Between the body of a 6 inch valve and the water lies this part, which must seal the shut disc, both pipe flanges and the stem at 10 bar, in chlorinated water. From the pipe's axis and middle plane, the body gives it a channel 60 mm wide and 83 mm in radius, with flats 81 mm above and below, and a recess 198 mm across in each face; the flanges close to 35 mm each side. The disc is 152.6 mm across, about 0.6 mm less after shrinkage, with flat hub ends 72 mm from the axis; the stem is 24.9 mm thick above and 21.8 mm below, and a steel ring of 35 × 30 × 3 mm round each stem hole must lie flush with the back flats. Yearly need: 8,000.

Chlorinated water and a permanent squeeze point to EPDM, compression moulded with side cores for the channel and stem holes. The bore is 150 mm, so the disc presses in 1.3 mm as drawn and about 1 mm after shrinkage. This seat is a land 16 mm wide; beyond it the bore flares to 162 mm at the faces, which eases the disc in. Flat pads at 71 mm take the hub ends with 1 mm of squeeze and are the first stem seal.

The stem holes are 24 and 20.5 mm, smaller than the stem, and a groove in the back of each pad takes the steel ring that stops the hole from growing. The wall is 8 mm, the pads 10 mm. The flanges are 6 mm thick and reach 36 mm from the middle, 1 mm more than the closed pipe flanges allow, and three beads 1 mm high on each face start the seal.

CAD program (FreeCAD, mm):

```python
"""Liner."""

from math import radians, tan

import FreeCAD as App
import Part
from FreeCAD import Vector

DRAFT, RIB_DRAFT = 1, 0.6
BORE_R, MOUTH_R, PAD_Z, FACE_R, LINER_W = 75, 81, 71, 99, 72
BEADS, BEAD_R, BEAD_PITCH, BEAD_W, BEAD_H = 3, 86.5, 5, 3, 1
LINER_WALL, LINER_PAD, LINER_FLANGE, SEAT_W, FLARE = 8, 10, 6, 16, 2
NECK_HOLE, FOOT_HOLE = 24, 20.5
RING_D, RING_BORE, RING_H = 35, 30, 3
BACK_R, BACK_Z, RECESS_Y = BORE_R + LINER_WALL, PAD_Z + LINER_PAD, LINER_W / 2 - LINER_FLANGE

ORIGIN, Y_AXIS, DOWN = Vector(0, 0, 0), Vector(0, 1, 0), Vector(0, 0, -1)


def lean(height, angle=DRAFT):
    return height * tan(radians(angle))


def polygon_face(points):
    return Part.Face(Part.makePolygon(points + points[:1]))


def turned(points):
    """Revolves a closed profile about the Y axis."""
    # the profile stands on +Z, so the flats cut its seam away
    face = polygon_face([Vector(0, y, r) for r, y in points])
    return face.revolve(ORIGIN, Y_AXIS, 360)


def liner_room():
    """The body's bore with its two flats, and a recess in each face."""
    spread = lean(RECESS_Y, RIB_DRAFT)
    bore = turned([(0, 0), (BACK_R, 0), (BACK_R + spread, RECESS_Y), (0, RECESS_Y)])
    flats = polygon_face([
        Vector(-FACE_R, 0, -BACK_Z),
        Vector(-FACE_R, RECESS_Y, -BACK_Z - spread),
        Vector(-FACE_R, RECESS_Y, BACK_Z + spread),
        Vector(-FACE_R, 0, BACK_Z),
    ]).extrude(Vector(2 * FACE_R, 0, 0))
    recess = turned([
        (0, RECESS_Y),
        (FACE_R - lean(LINER_FLANGE), RECESS_Y),
        (FACE_R, LINER_W / 2),
        (0, LINER_W / 2),
    ])
    half = bore.common(flats).fuse(recess)
    return half.fuse(half.mirror(ORIGIN, Y_AXIS))


def waterway():
    """The liner's bore: a land for the disc, flared toward both faces, with a flat pad at each hub."""
    way = turned([
        (0, -LINER_W / 2),
        (MOUTH_R, -LINER_W / 2),
        (BORE_R + FLARE, -RECESS_Y),
        (BORE_R, -SEAT_W / 2),
        (BORE_R, SEAT_W / 2),
        (BORE_R + FLARE, RECESS_Y),
        (MOUTH_R, LINER_W / 2),
        (0, LINER_W / 2),
    ])
    return way.common(
        Part.makeBox(2 * FACE_R, 2 * LINER_W, 2 * PAD_Z, Vector(-FACE_R, -LINER_W, -PAD_Z))
    )


# gasket beads on both faces
beads = []
for side in (1, -1):
    for r in (BEAD_R + k * BEAD_PITCH for k in range(BEADS)):
        start = Vector(0, side * LINER_W / 2, r - BEAD_W / 2)
        crest = Vector(0, side * (LINER_W / 2 + BEAD_H), r)
        end = Vector(0, side * LINER_W / 2, r + BEAD_W / 2)
        profile = Part.Wire([Part.Arc(start, crest, end).toShape(), Part.makeLine(end, start)])
        beads.append(Part.Face(profile).revolve(ORIGIN, Y_AXIS, 360))

neck_hole = Part.makeCylinder(NECK_HOLE / 2, FACE_R)
foot_hole = Part.makeCylinder(FOOT_HOLE / 2, FACE_R, ORIGIN, DOWN)

# grooves for the support rings
neck_base = Vector(0, 0, BACK_Z - RING_H)
neck_groove = Part.makeCylinder(RING_D / 2, 2 * RING_H, neck_base).cut(
    Part.makeCylinder(RING_BORE / 2, 2 * RING_H, neck_base)
)
foot_base = Vector(0, 0, RING_H - BACK_Z)
foot_groove = Part.makeCylinder(RING_D / 2, 2 * RING_H, foot_base, DOWN).cut(
    Part.makeCylinder(RING_BORE / 2, 2 * RING_H, foot_base, DOWN)
)

result = (
    liner_room()
    .fuse(beads)
    .cut(waterway())
    .cut(neck_hole)
    .cut(foot_hole)
    .cut(neck_groove)
    .cut(foot_groove)
    .removeSplitter()
)
Part.show(result)
```
